A drive wheel turns round a fixed axle body that also holds half of its planetary gearing. Positions run along the axle from the wheel's mid-plane, plus toward the motor.

- Housing: flat seat at −36 mm with a 40 mm bore; screws can come through from outside.
- Wheel bearing: 95 mm bore, from −27 to −9 mm, inner ring standing still. Behind it a seal lip runs on 105 mm.
- A gear case joins at +9 mm with a 40 mm pilot, 3 mm long, and carries the second bearing.
- Drive shaft on the axis: two bearings 17 × 35 × 10 mm, starting at −29 and −4 mm, preloaded by a 1.7 mm wave washer, and a 15 × 26 × 7 mm seal at the housing end.
- Three planets 36 mm from the axis: toothed part 18.6 mm across, ±8.4 mm long; needle bearings 12 × 16 × 10 mm on the housing side.
- They mesh with a ring gear of 86.6 mm bore.
- Wheel load 14.7 kN at the mid-plane; in bends also 0.3 of that sideways, 4.4 kN at the tread, 100 mm from the axis. 600 a year.

At the housing seat the load bends the joint with 14.7 kN × 36 mm = 530 N m, and the side load adds 4.4 kN × 100 mm = 440 N m. Six M8 threads on a 34 mm radius share it, the worst taking 970 / (3 × 0.034) = 9.5 kN. With its 4.4 / 6 = 0.7 kN of the sideways pull that makes 10.2 kN, under an M8's preload of about 17 kN. But that preload, of class 8.8 screws, doesn't hold the shear in bends: less the sideways pull, friction is (6 × 17 − 4.4) × 0.15 = 14.6 kN against 14.7 kN. The screws must be class 12.9, with about 29 kN each, which gives (6 × 29 − 4.4) × 0.15 = 25 kN. A 39.96 mm spigot, 0.04 mm loose in its bore, catches the joint if it slips, and a dowel hole fixes the angle.

The body is turned from 42CrMo4 and ground on its fits. It steps from 105 mm at the seal to 94.98 mm at the bearing, a sliding fit, since a standing inner ring doesn't creep. Then it drops to an 82 mm nose, 2.3 mm clear of the ring gear's tips.

Three 21 mm pockets break out through the nose's side, so that the planets reach the ring gear. Behind each is a needle seat. The solid metal between the pockets holds six M8 threads and a dowel hole for the gear case. With the wheel bearings' centres 36 mm apart, the one on the gear case takes up to 14.7 / 2 + 440 / 36 = 19.6 kN in bends. Class 8.8 screws would let this joint slip too, so these must also be class 12.9, which hold 25 kN.

One 35 mm bore takes both shaft bearings in line, with the wave washer on its floor.

CAD program (CadQuery, mm):

```python
"""Spindle. The half of the fixed planet carrier that is bolted to the housing."""

import math
import cadquery as cq

EDGE, LEAD_IN = 0.5, 1  # chamfers
PILOT_PLAY, KEYED_PLAY = 0.04, 0.02  # off the spigot or shaft
CUP_SEAT = 0.03
PITCH = {3: 0.5, 4: 0.7, 5: 0.8, 6: 1, 8: 1.25}  # ISO coarse
DOWEL_DEEP = 8.5
SEAT_Y = -36
AXLE_BORE = 40
HUB_LAND = 9
WHEEL_BEARING = (95, 130, 18)
WHEEL_SEAL = (105, 120, 7)
END_FLOAT = 0.2
INPUT_BEARING = (17, 35, 10)
INPUT_WAVE = (29, 34.6, 0.4, 1.7)
BRAKE_SEAL = (15, 26, 7)
INNER_NEEDLE = (12, 16, 10)
MODULE = 1
SUN_TEETH = 12
PLANET_TEETH = 60
PLANET_R = MODULE * (SUN_TEETH + PLANET_TEETH) / 2
PLANET_ANGLES = (30, 150, 270)
SHOULDER = HUB_LAND + WHEEL_BEARING[2] + END_FLOAT / 2
SPINDLE_END, NOSE_D, STEP_POCKET, SHAFT_WAY, NEEDLE_DEEP = -44, 82, 21, 23, 11.5
SPINDLE_SCREW_R = 34
SPINDLE_THREAD = 17
SPINDLE_DOWEL_R = 36
CASE_SCREW_R = 32
CASE_THREAD = 14
CASE_DOWEL_R = 34
DOWEL_ANGLE = 90
SPINDLE_SCREW_ANGLES, CASE_SCREW_ANGLES = range(0, 360, 60), [a + side * 42 for a in PLANET_ANGLES for side in (-1, 1)]
CASE_PILOT = 40
CASE_PILOT_Z = 6
BEARING_ZS = (-29, -4)  # of the input shaft, both in the spindle's bore


def polar(r, angle):
    return (r * math.cos(math.radians(angle)), r * math.sin(math.radians(angle)))


def ring_of(r, angles):
    return [polar(r, a) for a in angles]


def chamfered(profile):
    """A turned outline of (diameter, z) corners; a third number chamfers that corner."""
    out = []
    for k, (d, z, *size) in enumerate(profile):
        for other in (profile[k - 1], profile[(k + 1) % len(profile)]) if size else ():
            part = size[0] / math.hypot((other[0] - d) / 2, other[1] - z)
            out.append((d + (other[0] - d) * part, z + (other[1] - z) * part))
        out += [] if size else [(d, z)]
    return out


def dowel_hole(d, deep):
    """Sizes for cskHole: a blind hole with a 0.3 chamfer at its mouth."""
    return d, d + 2 * 0.3, 90, deep


def tap(m, deep):
    """Sizes for cboreHole: a blind thread, drilled two pitches deeper."""
    return m - PITCH[m], m, deep, deep + 2 * PITCH[m]


INPUT_SEAT, INPUT_FLOOR, WHEEL_JOURNAL = INPUT_BEARING[1], BEARING_ZS[0] - INPUT_WAVE[3], WHEEL_BEARING[0] - KEYED_PLAY
INNER_CUP_SEAT = INNER_NEEDLE[1] - CUP_SEAT
SPINDLE = [(BRAKE_SEAL[1], SPINDLE_END, EDGE), (AXLE_BORE - PILOT_PLAY, SPINDLE_END, EDGE), (AXLE_BORE - PILOT_PLAY, SEAT_Y), (WHEEL_SEAL[0], SEAT_Y, EDGE),
           (WHEEL_SEAL[0], -SHOULDER, LEAD_IN), (WHEEL_JOURNAL, -SHOULDER), (WHEEL_JOURNAL, -HUB_LAND, EDGE), (NOSE_D, -HUB_LAND), (NOSE_D, HUB_LAND, EDGE),
           (CASE_PILOT, HUB_LAND, EDGE), (CASE_PILOT, CASE_PILOT_Z - EDGE), (INPUT_SEAT, CASE_PILOT_Z - EDGE, LEAD_IN), (INPUT_SEAT, INPUT_FLOOR),
           (SHAFT_WAY, INPUT_FLOOR), (SHAFT_WAY, SPINDLE_END + BRAKE_SEAL[2] + EDGE), (BRAKE_SEAL[1], SPINDLE_END + BRAKE_SEAL[2] + EDGE)]

nose = cq.Workplane("XY", origin=(0, 0, HUB_LAND))
pocket_floor = cq.Workplane("XY", origin=(0, 0, -HUB_LAND))
seat = cq.Workplane(cq.Plane(origin=(0, 0, SEAT_Y), xDir=(-1, 0, 0), normal=(0, 0, -1)))  # faces down, y kept

spindle = (
    cq.Workplane("XZ")
    .polyline([(d / 2, z) for d, z in chamfered(SPINDLE)])
    .close()
    .revolve(360, (0, 0, 0), (0, 1, 0))
)
spindle = (
    spindle.copyWorkplane(nose)
    .pushPoints(ring_of(PLANET_R, PLANET_ANGLES))
    .hole(STEP_POCKET, 2 * HUB_LAND)
    .copyWorkplane(pocket_floor)
    .pushPoints(ring_of(PLANET_R, PLANET_ANGLES))
    .cskHole(*dowel_hole(INNER_CUP_SEAT, NEEDLE_DEEP))
    .copyWorkplane(nose)
    .pushPoints(ring_of(CASE_SCREW_R, CASE_SCREW_ANGLES))
    .cboreHole(*tap(8, CASE_THREAD))
    .copyWorkplane(seat)
    .pushPoints(ring_of(SPINDLE_SCREW_R, SPINDLE_SCREW_ANGLES))
    .cboreHole(*tap(8, SPINDLE_THREAD))
    .copyWorkplane(nose)
    .pushPoints(ring_of(CASE_DOWEL_R, [DOWEL_ANGLE]))
    .cskHole(*dowel_hole(6, DOWEL_DEEP))
    .copyWorkplane(seat)
    .pushPoints(ring_of(SPINDLE_DOWEL_R, [DOWEL_ANGLE]))
    .cskHole(*dowel_hole(6, DOWEL_DEEP))
)

result = spindle
```
